On the outer side of a worn ankle hinge, a part is wanted that takes the hinge's side thrust and keeps trouser cloth off the retaining screw. It sits in a 16 mm round recess of an aluminium lever; measured outward from the recess's floor, a 7.95 mm pivot ends at 1.7 mm and carries a washer of 10 × 0.8 mm and a button-head screw, 7.6 mm across and 2.2 mm high, all of which turn against the lever by up to 50° and float 0.2 mm each way. It runs dry, in sweat, and 20 are needed a year.

Thrust washer and guard can be one turned piece. Acetal slides on anodised aluminium without oil and does not mind sweat, and at 20 a year it is quickly turned from rod.

The floor is 1.5 mm thick. With the washer 1.7 mm from the lever, this leaves the hinge its 0.2 mm, and the screw tightens on the pivot's end without squeezing the plastic. An 8.2 mm bore runs freely on the pivot, and the 15 mm collar spreads the thrust within the 16 mm recess.

Above the floor the bore opens to 10.5 mm, which clears the metal washer. The wall rises to 9 mm, so the screw's head lies 4.5 mm below the rim, where cloth cannot catch it. The outside is 14 mm in diameter above the collar, and its outer edge is bevelled by 0.7 mm.

The part in build123d (millimetres):

```python
"""Pivot boss."""

from build123d import *

THRUST_WASHER = (8.2, 15, 1.5)
BOSS_D, BOSS_BORE, BOSS_HIGH, BOSS_EDGE, BOSS_COLLAR = 14, 10.5, 9, 0.7, 3  # its floor is the lateral thrust washer


def add_turned(profile):
    """Revolves points of radius and height about z."""
    revolve(Plane.XZ * Face(Wire.make_polygon(profile)), Axis.Z)


bore, collar, floor = THRUST_WASHER[0] / 2, THRUST_WASHER[1] / 2, THRUST_WASHER[2]
with BuildPart() as boss:
    add_turned([(bore, 0), (collar, 0), (collar, BOSS_COLLAR), (BOSS_D / 2, BOSS_COLLAR), (BOSS_D / 2, BOSS_HIGH - BOSS_EDGE),
                (BOSS_D / 2 - BOSS_EDGE, BOSS_HIGH), (BOSS_BORE / 2, BOSS_HIGH), (BOSS_BORE / 2, floor), (bore, floor)])

result = boss.part
```
